A filter pump must stop before its reservoir runs dry. A level switch does that, and this part holds it over the open reservoir.

- Reservoir: long walls with outer faces 284 mm apart, level top edges 300 mm above its base, 500 mm long.
- The switch hangs midway between those walls. It has an M10 x 1 thread and screws into a bought weld socket, 24 mm across and 12 mm long, which sits under the part.
- The switch reaches 130 mm down from the part's top face and acts at its tip.
- The pump's suction port is 42 mm across, centred 70 mm above the base.
- The rest of the top should stay open for cleaning.
- Load: switch and cable, under 2 N.
- Hot alkali or citric acid.
- 36 are needed a year.

With under 2 N to carry, stiffness hardly matters; resistance to the liquid and easy welding do. The bridge is a flat strip of 316, laser-cut, 2.5 mm thick and 80 mm wide.

At 284 mm long it ends flush with the outer faces of both walls and is welded to their top edges. It covers only 80 of the reservoir's 500 mm, so a hand and a brush still get in.

A 10.5 mm hole in the middle passes the M10 switch, and the 24 mm socket is welded beneath it with 28 mm of sheet on either side. The switch's tip then hangs 300 + 2.5 - 130 = 172.5 mm above the base. The suction port's upper edge is at 91 mm, so the pump stops with about 80 mm of liquid still over it.

The model, in build123d:

```python
"""Probe bridge. Lies across a reservoir, and carries the switch that keeps its pump from running dry.

Z = 0 is its underside, on the walls' top edges, 300 above the reservoir's base."""

from build123d import *

TANK_T = 2.5
Z = Vector(0, 0, 1)
SUBTRACT = Mode.SUBTRACT


def around(size, middle=0):
    return middle - size / 2, middle + size / 2


def brick(x, y, z, mode=Mode.ADD):
    """A block between the limits x, y and z."""
    with Locations([tuple(sum(span) / 2 for span in (x, y, z))]):
        Box(*(abs(b - a) for a, b in (x, y, z)), mode=mode)


def holes(d, starts, way, depth):
    if starts := list(starts):
        with Locations([Plane(start, z_dir=way).location for start in starts]):
            Cylinder(d / 2, depth, align=(Align.CENTER, Align.CENTER, Align.MIN), mode=SUBTRACT)


RESERVOIR = (500, 280, 300)
RESERVOIR_T = 2

with BuildPart() as bridge:
    brick(around(80), around(RESERVOIR[1] + 2 * RESERVOIR_T), (0, TANK_T))
    holes(10.5, [(0, 0, 0)], Z, TANK_T)

result = bridge.part
```
